A robot's upper arm hangs from the drive that lifts it sideways. One part joins that drive's output to the tube of the arm.

From the middle of the shoulder, y back, z up, mm:
- Output face at y = -35, facing forward, axis along y: the end of a pilot 29 in diameter, 1.15 in front of the nut round it. It has six M3 on a 23 circle, two of them level with the axis, and two 3 mm dowels standing out 3 on the same circle, 30° above level on either side.
- The drive's drum, 67 in diameter on that axis, lies behind the face and starts at y = -33. The link swings round it.
- Arm tube: 62.5 outside, 58.3 bore, upper end at z = -44. Four countersunk holes for M3 at z = -48, 60° and 150° to either side of the front. Another drive inside it ends at z = -55.
- A lead about 3 mm thick leaves the output's centre and must be led down, protected, to a window in the tube's front, whose top is at z = -53; its plug is fitted afterwards.
- Worst moment: 26 N m, in any direction.
- Visible on stage. 1,000 a year.

The load turns a corner here, from a vertical flange to a horizontal ring, and both seats must be square to each other. A single piece of 6061, milled, does that without a joint.

The upright plate is 10 mm thick, plus 1 mm that surrounds the pilot. Below the flange it is 38 mm wide; 26 N m across its thickness gives about 40 MPa, with the edge chamfers allowed for. The foot that joins it to the disc is as wide but only 8.5 mm high, and is the weakest section: 57 MPa, against a yield of about 275 for 6061-T6. The screw heads are sunk 3 mm.

The disc under the drum starts at z = -35.5 and so clears it by 2 mm. An 8 mm spigot, 58.2 mm in diameter, centres the tube and ends 3 mm above the drive inside. Four radial M3 threads hold the tube. A 38 mm recess from below takes out weight and leaves a 3 mm roof.

The lead turns in a 14 mm pocket in the middle of the flange and runs down inside the plate through a 5.4 mm bore with a chamfered mouth. It comes out at z = -44, in front of the tube and 9 mm above the window.

The lead bends over the edge where the bore leaves the pocket. Left sharp, that edge would cut into the insulation, so it is rounded to 0.5 mm. The last 9 mm above the window lie outside the plate. There a braided polyester sleeve, 4 mm outside and 30 mm long, covers the lead: 10 mm of it sit in the bore, and 11 mm are left to turn in through the window. It is slipped on before the plug is fitted, and a piece of shrink tube holds its lower end on the lead, so that it can't slide up the bore when the arm is raised.

The part in build123d (millimetres):

```python
"""Shoulder link. From the middle of the shoulder: y back, the arm hangs along -z."""

import math
from collections import namedtuple
from dataclasses import dataclass
from build123d import *

RUNNING = 0.04
PILOT = 0.1  # play of a centring spigot
LEAD = 0.3  # lead-in chamfer
Thread = namedtuple("Thread", "pitch clear head counterbore key")
METRIC = {2: Thread(0.4, 2.4, 3.8, 4.3, 1.5), 2.5: Thread(0.45, 2.9, 4.5, 5, 2), 3: Thread(0.5, 3.4, 5.5, 6.2, 2.5), 4: Thread(0.7, 4.5, 7, 7.8, 3), 5: Thread(0.8, 5.5, 8.5, 9.2, 4)}
SUNK_HEAD = 2.24  # ISO 10642 head, in diameters
DRILL_POINT = 140
BALL_BEARINGS = {"684": (4, 9, 4), "688": (8, 16, 5), "6801": (12, 21, 5), "MR104": (4, 10, 3), "MR106": (6, 10, 3), "MR149": (9, 14, 3)}
GEAR_GAP, THRUST_T = 0.2, 0.3  # end play of carriers and planets; the hard plates between them and the aluminium
FLANGE_SCREWS = 6
DOWEL_ANGLES = (210, 330)
Teeth = namedtuple("Teeth", "sun planet ring")


@dataclass(frozen=True)
class Gearbox:
    name: str  # of the size
    train: str  # of the two like planetary stages in it
    module: float
    teeth: Teeth
    bearing: tuple  # crossed rollers: bore, outside, width
    bearing_z: float
    nut: tuple  # outside, spanner holes
    nose_z: float
    nose_d: float
    face_z: float  # the mounting face
    plate: float  # thickness of the ring that it is bolted to
    mount: tuple  # thread, circle, depth
    flange: tuple  # thread, circle, depth
    dowel: tuple  # diameter, length, how far it stands out
    recess: float  # how deep the output sits in its link
    carrier_z: float  # rear face of the output carrier
    widths: tuple  # slow planets, first carrier, fast planets
    slow_pin: tuple
    fast_pin: tuple
    planet_bores: tuple  # slow, fast
    ring_d: float
    wall: float  # bearing wall between gears and motor
    wall_holes: tuple  # for the spanner: diameter, circles
    rotor_bearing: str
    hub_fit: tuple  # of the rotor hub on its shaft: how much its bore is under size, depth of the two flats
    tube: tuple  # bore, outside
    tube_bearing: str  # carries the tube's rear end in the rotor hub
    mouth: float  # bell mouth of the cable bore
    output_code: tuple  # bore and outside of the output's encoder ring
    rotor_code: tuple  # and of the rotor's

    small = property(lambda g: g.name == "Small")
    stage_ratio = property(lambda g: 1 + g.teeth.ring / g.teeth.sun)
    orbit = property(lambda g: g.module * (g.teeth.sun + g.teeth.planet))
    pilot = property(lambda g: g.bearing[0] - 1)
    slow_z = property(lambda g: g.carrier_z + THRUST_T + GEAR_GAP)
    pin_z = property(lambda g: g.slow_z + g.widths[0] - g.slow_pin[1])
    middle_z = property(lambda g: g.slow_z + g.widths[0] + GEAR_GAP)
    fast_z = property(lambda g: g.middle_z + g.widths[1] + GEAR_GAP)
    ring_z = property(lambda g: g.bearing_z + g.bearing[2])
    ring_end = property(lambda g: g.fast_z + g.widths[2] + GEAR_GAP)
    wall_z = property(lambda g: g.ring_end + THRUST_T)
    wall_d = property(lambda g: g.ring_d + 1)
    stem = property(lambda g: BALL_BEARINGS[g.tube_bearing][0])
    sun_bore = property(lambda g: g.stem + 0.4)


ARM_GEARS = Gearbox("Small", "Small", module=0.5, teeth=Teeth(20, 28, 76), bearing=(30, 41, 5), bearing_z=4, nut=(35, 1.2), nose_z=2, nose_d=44, face_z=6, plate=4, mount=(3, 52, 7), flange=(3, 23, 7),
                    dowel=(3, 8, 3), recess=1, carrier_z=10.2, widths=(7, 4.2, 4), slow_pin=(4, 15.8), fast_pin=(4, 8), planet_bores=(7.01, 8.99), ring_d=44, wall=4, wall_holes=(2.6, [37.5]),
                    rotor_bearing="688", hub_fit=(0.025, 0.3), tube=(5, 6), tube_bearing="MR106", mouth=11, output_code=(8, 19), rotor_code=(23, 28))  # 23.04 to 1
UPPER_ARM = 178
ARM_OFFSET, DRUM_MIDDLE = 56, 35  # from one drive's output to the next one's axis; where the two axes cross
SLEEVE_D = 62.5
SLEEVE_BORE = 58.3
SHOULDER_PLATE, SHOULDER_DISC, SPIGOT = 10, (35.5, 44), 8
SLEEVE_LENGTH = UPPER_ARM - ARM_OFFSET - SHOULDER_DISC[1]
ARM_CABLE_Y = -39


def polar(radius, angle):
    return radius * math.cos(math.radians(angle)), radius * math.sin(math.radians(angle))


def chamfered(corners):
    """(diameter, z) corners; a third number chamfers that corner."""
    points = []
    for before, (d, z, *edge), after in zip((corners[-1], *corners), corners, (*corners[1:], corners[0])):
        here = Vector(d / 2, z)
        points += [here + (Vector(n[0] / 2, n[1]) - here).normalized() * edge[0] for n in (before, after)] if edge else [here]
    return [(2 * p.X, p.Y) for p in points]


def half_section(*corners):
    """The sketch of a turned piece."""
    with BuildSketch(Plane.XZ) as sketch:
        with BuildLine():
            Polyline(*[(d / 2, z) for d, z in chamfered(corners)], close=True)
        make_face()
    return sketch.sketch


def outline(corners, plane=Plane.XY, radius=0):
    """A sketch through (x, y) corners, rounded by a third number or else by radius."""
    with BuildSketch(plane) as sketch:
        with BuildLine():
            Polyline(*[c[:2] for c in corners], close=True)
        make_face()
        for x, y, *own in corners:
            if r := (own[0] if own else radius):
                fillet(sketch.vertices().sort_by_distance((x, y, 0))[0], r)
    return sketch.sketch


def both_sides(corners):
    """Corners of the right half, continued by their mirror image."""
    return [*corners, *[(-x, *rest) for x, *rest in reversed(corners) if x]]


def level(z):
    return Plane.XY.offset(z)


UP, DOWN = (0, 0, 1), (0, 0, -1)


def seats(points, out=UP):
    """Places of holes and screws: z points out of the face."""
    return [Plane(origin=p, z_dir=out).location for p in points]


def bolt_circle(circle, z, out=UP, count=FLANGE_SCREWS, clock=0, centre=(0, 0)):
    return seats([Vector(*centre, z) + Vector(polar(circle / 2, clock + k * 360 / count)) for k in range(count)], out)


def sink(places, *corners):
    """Cuts a round hole of the given half section at each place."""
    tool = revolve(half_section(*corners), Axis.Z, mode=Mode.PRIVATE)
    add([place * tool for place in places], mode=Mode.SUBTRACT)


def point_of(d):
    return d / 2 / math.tan(math.radians(DRILL_POINT / 2))


def drilled(places, d, length):
    sink(places, (0, 0), (d, 0), (d, -length), (0, -length))


def bored(places, d, length, edge=LEAD):
    sink(places, (0, 0), (d + 2 * edge, 0), (d, -edge), (d, -length), (0, -length))


def tapped(places, m, depth):
    core, floor = m - METRIC[m].pitch, depth + 2 * METRIC[m].pitch
    sink(places, (0, 0), (m, 0), (m, -depth), (core, -depth), (core, -floor), (0, -floor - point_of(core)))


def reamed(places, d, depth, overrun=1):
    sink(places, (0, 0), (d, 0), (d, -depth), (d - 0.2, -depth), (d - 0.2, -depth - overrun), (0, -depth - overrun - point_of(d - 0.2)))


def counterbored(places, m, grip, above):
    """Each place is the face that the screw's head bears on."""
    t = METRIC[m]
    sink(places, (0, above), (t.counterbore, above), (t.counterbore, 0), (t.clear, 0), (t.clear, -grip), (0, -grip))


def countersunk(places, m, length):
    head, clear = SUNK_HEAD * m, METRIC[m].clear
    sink(places, (0, 0), (head, 0), (clear, (clear - head) / 2), (clear, -length), (0, -length))


def flange_dowels(g, z, out=DOWN):
    return seats([(*polar(g.flange[1] / 2, angle), z) for angle in DOWEL_ANGLES], out)


def spot(origin, z_dir, x_dir):
    return Plane(origin=origin, x_dir=x_dir, z_dir=z_dir).location


def flange_screws(g, grip):
    return bolt_circle(g.flange[1], -grip, DOWN)


def flange_seat(place, g, grip, above=0, sunk=False, blind=False):
    """Cuts the recess and the screw and dowel holes by which a link sits on a drive's output."""
    bored([place * Pos(0, 0, g.recess)], g.pilot + PILOT, g.recess)
    holes, dowels, m = [place * p for p in flange_screws(g, grip)], [place * p for p in flange_dowels(g, 0, UP)], g.flange[0]
    if sunk:
        countersunk(holes, m, grip)
    elif above:
        counterbored(holes, m, grip, above)
    else:
        drilled(holes, METRIC[m].clear, grip)
    if blind:
        reamed(dowels, g.dowel[0] + RUNNING, g.dowel[2] + 0.5)
    else:
        drilled(dowels, g.dowel[0] + RUNNING, grip + above)


SHOULDER_FLANGE = spot((0, -DRUM_MIDDLE, 0), (0, 1, 0), (1, 0, 0))
ARM_YAW_PLACE = spot((0, 0, ARM_OFFSET - UPPER_ARM), UP, (0, -1, 0))


def sleeve_screws(radius):
    return [spot((*polar(radius, a), SLEEVE_LENGTH - SPIGOT / 2), (*polar(1, a), 0), UP) for a in (60, 150, 210, 300)]


g, (upper, lower) = ARM_GEARS, SHOULDER_DISC
front = -DRUM_MIDDLE - SHOULDER_PLATE
with BuildPart() as link:
    extrude(outline(both_sides([(19, -lower), (19, 4 - upper, 9), (32, -12, 30), (32, 32, 31.5)]), Plane.XZ.offset(-front)), SHOULDER_PLATE + g.recess, (0, 1, 0))
    chamfer(link.faces().sort_by(Axis.Y)[0].edges().filter_by(lambda e: e.center().Z > 1 - lower), 4)
    revolve(half_section((0, -upper), (SLEEVE_D, -upper), (SLEEVE_D, -lower), (SLEEVE_BORE - PILOT, -lower), (SLEEVE_BORE - PILOT, -lower - SPIGOT, LEAD), (0, -lower - SPIGOT)), Axis.Z)
    extrude(outline(both_sides([(19, g.recess - DRUM_MIDDLE), (19, -25, 8.5), (24, -19)]), level(-lower)), lower - upper, UP)
    drilled(seats([(0, 0, -lower - SPIGOT)], DOWN), 38, lower + SPIGOT - upper - 3)
    flange_seat(SHOULDER_FLANGE, g, SHOULDER_PLATE - 3, 3, blind=True)
    drilled([SHOULDER_FLANGE], 14, SHOULDER_PLATE - 2.5)  # the cable turns here and runs down inside the plate
    bored(seats([(0, ARM_CABLE_Y, -lower)], DOWN), 5.4, lower - 4, 1)
    fillet(link.edges().sort_by_distance((0, ARM_CABLE_Y - 5.4 / 2, -14 / 2))[0], 0.5)  # the cable bends over the bore's edge in the pocket
    tapped([ARM_YAW_PLACE * p for p in sleeve_screws(SLEEVE_BORE / 2)], 3, 7)

result = link.part
```
